Two guide blocks in the middle of a carriage are greased from its front edge through this part, which hangs under the carriage plate from two M6 threads 22 mm apart and 14 mm deep. Taking the plate's underside and the midpoint between those threads as datum, two grease nipples enter from the front and two pipe unions from behind, on common axes 10 mm down and 25 mm to either side, all with M6 × 0.75 shanks 8 mm long. The part feels only the push of a grease gun, and 300 are needed a year.

Each nipple faces its union, so a straight tapped hole joins them and no cross drilling has to be plugged. A 20 mm square bar of 6061-T6 suits this: the two 8 mm shanks leave 4 mm between them for grease, and the axes 10 mm down fall on the bar's middle.

Sawn to 66 mm, the block keeps 5 mm of metal outside each passage. The two M6 screws go in from below, in counterbores 12 mm deep. That leaves 8 mm under their heads, so 20 mm screws reach 12 mm into the carriage. Between counterbore and passage stand 5.5 mm of metal. Tumbling breaks the edges, and the block is anodised.

The part in OpenSCAD (millimetres):

```openscad
// Grease block. Hangs from its seat; each passage takes a nipple in front and a union behind (M6 x 0.75).

$fn = 96;

CLEAR = 6.6;
CBORE = 11;
BLOCK_H = 40;
NIPPLE_Z = 30;
GREASE_BLOCK_W = 66;
GREASE_SCREW_PITCH = 22;
LINE_Y = 25;
SQUARE = 20;
SQUARE_GRIP = 8;
eps = 0.01;

// Evenly spaced places about a middle.
function row(pitch, count, middle = 0) =
    [for (i = [0 : count - 1]) middle + (i - (count - 1) / 2) * pitch];

GREASE_SCREWS = row(GREASE_SCREW_PITCH, 2);

module screw_hole() {
    translate([0, 0, -eps])
        cylinder(d = CLEAR, h = SQUARE + 2 * eps);
    translate([0, 0, -eps])
        cylinder(d = CBORE, h = SQUARE - SQUARE_GRIP + eps);
}

module block() {
    difference() {
        translate([-SQUARE / 2, -GREASE_BLOCK_W / 2, -SQUARE])
            cube([SQUARE, GREASE_BLOCK_W, SQUARE]);
        for (y = GREASE_SCREWS)
            translate([0, y, -SQUARE])
                screw_hole();
        for (y = row(2 * LINE_Y, 2))
            translate([0, y, NIPPLE_Z - BLOCK_H])
                rotate([0, 90, 0])
                    cylinder(d = 6, h = SQUARE + 2 * eps, center = true);
    }
}

block();
```
